A rubber seal round four power leads sits in the top of a plastic outlet on a servo motor. The cap keeps the seal in and finishes the outlet.

- Datum: the shoulder on which the cap's rim rests, 20.0 x 9.0 mm at that height.
- Spout inside the cap: 17.7 x 6.7 mm, 4.6 mm high.
- Barbs on both long sides of the spout at x ±5.3: 2.7 mm wide, from 1.35 to 2.65 mm up, reaching 3.85 mm from the middle.
- Notches for a blade in the shoulder's outer edge, one under each barb: 3.6 mm wide, 0.6 mm into the side, 1.2 mm down from the shoulder.
- Leads: 2.2 mm thick, at x ±1.9 and ±5.7.
- Height above the shoulder: 11 mm at most.
- Pushed on by hand without tools, and removable with a blade.
- Flame-retardant; coolant splash; 90 °C.
- The mould may have two slides. 20,000 caps a year.

The long walls have to bow outward over the barbs and spring back, so I choose nylon, in a flame-retardant grade. The cap is moulded with its parting at the rim, and two slides form the latch windows.

Inside it is 18 x 7 mm, 0.15 mm clear of the spout on each side. The barbs reach 0.35 mm past the inner face of each long wall, which is what a 1 mm wall has to give when the cap goes on. The windows are 3 x 1.6 mm, with 0.15 mm of play round each barb, so the rim can settle on the shoulder.

The roof is 1.3 mm thick and closes 0.1 mm above the spout, so the seal can't climb out. Its four holes are 2.4 mm, loose on the leads, because the rubber below does the sealing. The whole cap is 6 mm high.

The model, in FreeCAD:

```python
"""Outlet cap."""

import math
import FreeCAD as App
import Part
from FreeCAD import Vector

OUTLET_W = 20
OUTLET_DEEP = 9
OUTLET_TOP = 54.5
OUTLET_SEAM = 48.5
OUTLET_R = 0.6
LEAD_D, LEAD_PITCH = 2.2, 3.8
LATCH_X = 5.3
LATCH_W = 3
LATCH_H = 1.6
LATCH_UP = 1.2
CAP_WALL = 1
CAP_ROOF = 1.3
CAP_SLOT_X = 8.1
CAP_CHAMFER = 0.9
LEAD_XS = [(k - 1.5) * LEAD_PITCH for k in range(4)]
CAP_H = OUTLET_TOP - OUTLET_SEAM
LATCHES = [(side * LATCH_X, 0) for side in (1, -1)]


def rounded_rectangle(w, d, r, z):
    corners = [(1, 1), (-1, 1), (-1, -1), (1, -1)]
    arcs = [
        Part.makeCircle(r, Vector(sx * (w / 2 - r), sy * (d / 2 - r), z),
                        Vector(0, 0, 1), 90 * k, 90 * (k + 1))
        for k, (sx, sy) in enumerate(corners)
    ]
    edges = []
    for k, arc in enumerate(arcs):
        following = arcs[(k + 1) % 4]
        edges.append(arc)
        edges.append(Part.makeLine(arc.valueAt(arc.LastParameter),
                                   following.valueAt(following.FirstParameter)))
    return Part.Wire(edges)


def tapered_block(w, d, r, h, taper):
    inset = h * math.tan(math.radians(taper))
    bottom = rounded_rectangle(w, d, r, 0)
    top = rounded_rectangle(w - 2 * inset, d - 2 * inset, r - inset, h)
    return Part.makeLoft([bottom, top], True, True)


def cap_room():
    return tapered_block(OUTLET_W - 2 * CAP_WALL, OUTLET_DEEP - 2 * CAP_WALL, 0.5,
                         CAP_H - CAP_ROOF, 0.6)


cap = tapered_block(OUTLET_W, OUTLET_DEEP, OUTLET_R, CAP_H, 0.6)
cap = cap.makeFillet(0.4, [e for e in cap.Edges if e.CenterOfMass.z > CAP_H - 0.01])

for side in (1, -1):  # the top's two ends are bevelled
    s = CAP_CHAMFER * math.sqrt(2)
    bevel = Part.makeBox(s, 2 * OUTLET_DEEP, s, Vector(-s / 2, -OUTLET_DEEP, -s / 2))
    bevel.Placement = App.Placement(Vector(side * OUTLET_W / 2, 0, CAP_H),
                                    App.Rotation(Vector(0, 1, 0), 45)) * bevel.Placement
    cap = cap.cut(bevel)

cap = cap.cut(cap_room())

for x in LEAD_XS:
    cap = cap.cut(Part.makeCylinder(LEAD_D / 2 + 0.1, CAP_ROOF, Vector(x, 0, CAP_H - CAP_ROOF)))

for side in (1, -1):
    slot_l = OUTLET_DEEP - 2.6
    cap = cap.cut(Part.makeBox(1.3, slot_l, 0.4,
                               Vector(side * CAP_SLOT_X - 1.3 / 2, -slot_l / 2, CAP_H - 0.4)))

for x, y in LATCHES:
    cap = cap.cut(Part.makeBox(LATCH_W, 2 * OUTLET_DEEP, LATCH_H,
                               Vector(x - LATCH_W / 2, y - OUTLET_DEEP, LATCH_UP)))

result = cap
Part.show(result)
```
